This arm carries one motor of a folding quadcopter and swings 111° on the body. Datum: hinge axis at the knuckle's lower face; x along the arm, y toward the folding side, z up.

At the hinge, 7.2 mm spigots enter 2 mm from above and below, in a room 7.2 mm high. A 3.4 mm post, fixed to the body 1 mm off the axis, runs through. A spring finger below, also on the body, carries a tooth 0.9 mm high with 45° flanks, 4.6 mm from the axis and 203° round from x when the arm is open; it must hold the arm against its stop at both ends. The stops meet the arm's sides about 10 mm out when it is open and 13 mm out when it is folded.

The motor, 18 mm across, stands at (79.9, -4.5) on z = 5.3. It has four M2 threads on a 9 mm circle, 2.2 mm deep, for 4 mm screws. Its plug, 4.2 x 1.1 mm, and three wires go through the arm to the hinge.

A 1.2 mm cover closes the underside, with screws at x 34 and 67.6. Lift is 0.6 N, motor torque 7 mN m. Expect 1 m drops. Yearly need: 100,000.

Wires must lie in the arm, so it is a channel open below, injection moulded in ABS. The walls are 1.0 mm along the beam and about 2.1 mm at the root, where bending is greatest and the stops strike. A 2 mm bulkhead at x 10 backs the open stop; the folded stop bears about 3 mm further out, on the 2.1 mm side wall alone.

Just past the thick root, 0.6 N x 61 mm = 37 N mm on a section modulus of about 18 mm³ gives 2 MPa. Flight loads are small; knocks set the thickness.

The motor's deck is 2 mm thick, so a 4 mm screw reaches 2 mm into the 2.2 mm base. A slot of 2.4 x 5.2 mm passes the plug. Rounds blend the beam into the 18.5 mm cup, and a 3 mm web ties the cup to the nearby cover screw's boss.

The knuckle is 10.4 mm across. Two notches in its lower face lie 0.25 mm past the stops, so the tooth rests on a flank and keeps pushing the arm home.

CAD program (CadQuery, mm):

```python
"""Front arm left."""

import math
import cadquery as cq

WALL = 1.1
THIN = 1.0
DRAFT = 1
SMALL = dict(d=1.4, length=5, head=2.7, high=1.16, pilot=1.1, clear=1.7, well=3.2, boss=3.1)
ARM_HALF, ARM_LOW, ROOT_LOW, ROOT_TOP, ARM_TOP, STRIP_TOP = 5.3, -3.2, 0, 7.1, 8.1, 8.9
ROOT_END, RAMP_S, RAMP_SLANT, STRIP_S, STRIP_HALF, STRIP_WIDENS = 10, 20, 1.2, 26.5, 3.1, 17.8
KNUCKLE_D = 10.4
KNUCKLE_BORE = 7.45
SPIGOT_H = 2
CUP_D, CUP_TOP, CUP_BLEND, DECK_TOP, COVER_SCREW, COVER_SCREW_IN = 18.5, 7.8, 3, 5.3, 12.3, 34
FRONT = dict(heading=-22.7, length=79.9, offset=4.5, step=18.2, fold=111)
STEP_RUN, COVER_T, COVER_BOSS_TOP, COVER_WELL_TOP = 4, 1.2, 3.4, 0.4  # covers under the arms
END_PLAY = 0.1  # the room at the hinge is so much higher than the knuckle, which the spring finger presses upward
ROOT_WALL = 2.1
DECK_T = 2
DECK_BORE = 3.4
CUP_WEB = 3
LEAD_SLOT, LEAD_SLOT_R = (2.4, 5.2), 6.4  # in the deck, inboard of the motor; it passes the motor's plug
DETENT_H = 0.9
DETENT_FLAT = 0.4
FINGER_PRELOAD = 0.3
NOTCH_PAST = 0.25  # each notch lies so far past its stop (3 degrees), so the tooth keeps the arm pressed against the stop
MOTOR_PCD = 9

length, mid = FRONT["length"], -FRONT["offset"]  # the motor's place


def span(u0, u1, v0, v1):
    return [(u0, v0), (u1, v0), (u1, v1), (u0, v1)]


def inset(points, by):
    """The outline moved inward, with mitred corners."""
    points = [cq.Vector(*p) for p in points]
    following = points[1:] + points[:1]
    way = math.copysign(1, sum(a.cross(b).z for a, b in zip(points, following)))
    normals = [cq.Vector(0, 0, way).cross(b - a).normalized() for a, b in zip(points, following)]
    return [(p + (m + n) * (by / (1 + m.dot(n)))).toTuple()[:2] for p, m, n in zip(points, normals[-1:] + normals, normals)]


def tapered(points, start, end, draft=DRAFT):
    """The outline at level start, drawn to level end; it shrinks on the way by the draft."""
    lean = (end - start) * math.tan(math.radians(draft))
    wires = [
        cq.Wire.makePolygon([cq.Vector(u, v, level) for u, v in outline], close=True)
        for outline, level in ((points, start), (inset(points, lean), end))
    ]
    return cq.Workplane(obj=cq.Solid.makeLoft(wires, True))


def peg(at, start, end, d, draft=DRAFT):
    """A round boss or core pin, d across at level start; it shrinks on the way to level end by the draft."""
    high = end - start
    top_r = d / 2 - high * math.tan(math.radians(draft))
    return cq.Workplane(obj=cq.Solid.makeCone(d / 2, top_r, high, cq.Vector(*at, start), cq.Vector(0, 0, 1)))


def arm_floor(rise):
    """All that lies under an arm's stepped underside, raised by rise."""
    step = FRONT["step"] + 0.35 * rise
    return (
        cq.Workplane("XZ")
        .polyline([
            (-20, ROOT_LOW + rise), (step, ROOT_LOW + rise), (step + STEP_RUN, ARM_LOW + rise),
            (120, ARM_LOW + rise), (120, -60), (-20, -60),
        ])
        .close()
        .extrude(40, both=True)
    )


def cover_room():
    room = cq.Workplane(origin=(0, 0, -70)).polyline(span(KNUCKLE_D / 2 + 0.6, 130, -50, 50)).close().extrude(90)
    return arm_floor(COVER_T).intersect(room)


def arm_plan(wall=0.0):
    low, high = mid - ARM_HALF, mid + ARM_HALF
    return inset([(-2.4, -4.4), (ROOT_END, low), (length, low), (length, high), (ROOT_END, high), (3.6, 3.4)], wall)


def cup_blends():
    """The rounds between the beam's sides and the motor cup."""
    across = ARM_HALF + CUP_BLEND
    back = math.sqrt((CUP_D / 2 + CUP_BLEND) ** 2 - across ** 2)
    web = (
        cq.Workplane(origin=(0, 0, ARM_LOW - 0.5))
        .polyline([(length - back, mid - across), (length, mid), (length - back, mid + across)])
        .close()
        .extrude(CUP_TOP - ARM_LOW + 0.5)
    )
    for side in (1, -1):
        web = web.cut(peg((length - back, mid + side * across), ARM_LOW - 0.5, CUP_TOP, 2 * CUP_BLEND + 0.06, -DRAFT))
    return web


def arm_body(wall=0.0):
    """The beam with its thin root, ramp and raised strip, and the motor cup; with a wall, the channel inside."""
    s = RAMP_S + wall / 2
    slant = [
        (s - 2 * RAMP_SLANT, mid - 2 * ARM_HALF), (length + 20, mid - 2 * ARM_HALF),
        (length + 20, mid + 2 * ARM_HALF), (s + 2 * RAMP_SLANT, mid + 2 * ARM_HALF),
    ]
    beam = (
        cq.Workplane(origin=(0, 0, ARM_LOW - 1))
        .rect(300, 300)
        .extrude(ROOT_TOP - wall - ARM_LOW + 1)
        .union(tapered(slant, ROOT_TOP - wall, ARM_TOP - wall, 55))
    )
    if not wall:
        half = [
            (STRIP_S, STRIP_HALF), (length - STRIP_WIDENS, STRIP_HALF - 0.3),
            (length - STRIP_WIDENS + 2, ARM_HALF + 0.4), (length, ARM_HALF + 0.4),
        ]
        strip = [(s + side * (s == STRIP_S), mid + side * t) for side in (-1, 1) for s, t in half[::-side]]
        beam = beam.union(tapered(strip, ARM_TOP, STRIP_TOP, 25))
    cup_top = DECK_TOP - DECK_T if wall else CUP_TOP
    beam = (
        beam.intersect(tapered(arm_plan(wall - 0.06), ARM_LOW - 0.5, STRIP_TOP + 1))
        .cut(peg((length, mid), cup_top, STRIP_TOP + 2, CUP_D + (0.2 if wall else 0.7), -DRAFT))
        .union(peg((length, mid), ARM_LOW - 0.5, cup_top, CUP_D - 2 * wall))
    )
    return beam if wall else beam.union(cup_blends())


def arm_openings():
    """What the cavity forms in an arm: the motor's seat with its holes, and the screw well."""
    seat = peg((length, mid), DECK_TOP, STRIP_TOP + 2, CUP_D - 2 * WALL - 0.4, -DRAFT)
    deck = cq.Workplane(origin=(length, mid, DECK_TOP + 1))
    depth = DECK_T + 1.01
    bore = deck.circle(DECK_BORE / 2).extrude(-depth)
    screws = deck.polarArray(MOTOR_PCD / 2, 45, 360, 4).circle(2.3 / 2).extrude(-depth)
    slot = deck.center(-LEAD_SLOT_R, 0).rect(*LEAD_SLOT).extrude(-depth).edges("|Z").fillet(0.8)

    # Counterbore and clearance hole for a screw whose head bears at level bearing
    bearing = COVER_BOSS_TOP + THIN
    well = peg(outer, bearing, STRIP_TOP + 1, SMALL["well"], -DRAFT)
    clearance = cq.Workplane(origin=(*outer, bearing + 0.1)).circle(SMALL["clear"] / 2).extrude(-(WALL + 0.3))
    return [seat, bore, screws, slot, well, clearance]


def detent_notches():
    """Two notches in the knuckle's face toward the spring finger, for the arm open and folded."""
    opened = 180 + abs(FRONT["heading"])
    floor = ROOT_LOW + DETENT_H - END_PLAY - FINGER_PRELOAD + NOTCH_PAST
    wide, flat = DETENT_FLAT / 2 + DETENT_H, DETENT_FLAT / 2
    start = KNUCKLE_BORE / 2 - 0.4
    notch = (
        cq.Workplane("YZ", origin=(start, 0, 0))
        .polyline([(wide, floor - DETENT_H), (flat, floor), (-flat, floor), (-wide, floor - DETENT_H)])
        .close()
        .extrude(KNUCKLE_D / 2 + 0.3 - start)
    )
    return [
        notch.translate((0, past, 0)).rotate((0, 0, 0), (0, 0, 1), angle)
        for angle, past in ((opened, NOTCH_PAST), (opened - FRONT["fold"], -NOTCH_PAST))
    ]


def root_walls():
    """What thickens the channel's sides from the knuckle to the step."""
    return tapered(span(-20, FRONT["step"] + 1, -30, 30), -10, 20, -DRAFT).cut(
        tapered(arm_plan(ROOT_WALL - 0.06), ARM_LOW - 0.5, STRIP_TOP + 1)
    )


# cover screws
outer, inner = (length - COVER_SCREW, mid), (COVER_SCREW_IN, mid)

piece = (
    arm_body()
    .cut(arm_body(THIN).cut(root_walls()))
    .cut(arm_floor(0))
    .cut(cover_room())
    .union(peg((0, 0), ROOT_LOW, ROOT_TOP, KNUCKLE_D))
    .union(peg(outer, COVER_BOSS_TOP, ARM_TOP - 0.5, SMALL["well"] + 2 * THIN, -DRAFT))
)

# joins that boss to the cup
web = span(outer[0], length - CUP_D / 2 + 0.5, mid - CUP_WEB / 2, mid + CUP_WEB / 2)
piece = piece.union(tapered(web, COVER_BOSS_TOP, ARM_TOP - 0.5, -DRAFT))
piece = piece.union(peg(inner, COVER_WELL_TOP, ARM_TOP - 0.5, SMALL["boss"], -DRAFT))

# cross ribs, over the wires
for s in (RAMP_S + 7, (inner[0] + outer[0]) / 2 - 6, (inner[0] + outer[0]) / 2 + 6):
    rib = span(s - THIN / 2, s + THIN / 2, mid - ARM_HALF + 0.6, mid + ARM_HALF - 0.6)
    piece = piece.union(tapered(rib, 3, ARM_TOP - 0.5, -0.5))

# bulkhead at the open stop
bulkhead = span(ROOT_END - 1, ROOT_END + 1, mid - ARM_HALF + 1.2, mid + ARM_HALF - 1.2)
piece = piece.union(tapered(bulkhead, ROOT_LOW + COVER_T, ROOT_TOP - 0.5, -0.5))

# the wires' way under it
piece = piece.cut(tapered(span(ROOT_END - 1.2, ROOT_END + 1.2, mid - 2.2, mid + 0.8), ROOT_LOW, 3.6))

for opening in arm_openings():
    piece = piece.cut(opening)

# The cored hole for a tapping screw
piece = piece.cut(peg(inner, COVER_WELL_TOP - 0.01, COVER_WELL_TOP + SMALL["length"] - THIN + 0.6, SMALL["pilot"], 0.5))
piece = piece.cut(peg((0, 0), ROOT_LOW - 0.01, ROOT_TOP + 0.01, KNUCKLE_BORE, 0.5))

# the wires' way into the knuckle
wire_way = tapered(span(2, 6.2, -1.4, 1.4), ROOT_LOW - 0.01, ROOT_TOP - SPIGOT_H - 0.3)
piece = piece.cut(wire_way.rotate((0, 0, 0), (0, 0, 1), -38))

for notch in detent_notches():
    piece = piece.cut(notch)

result = piece
```
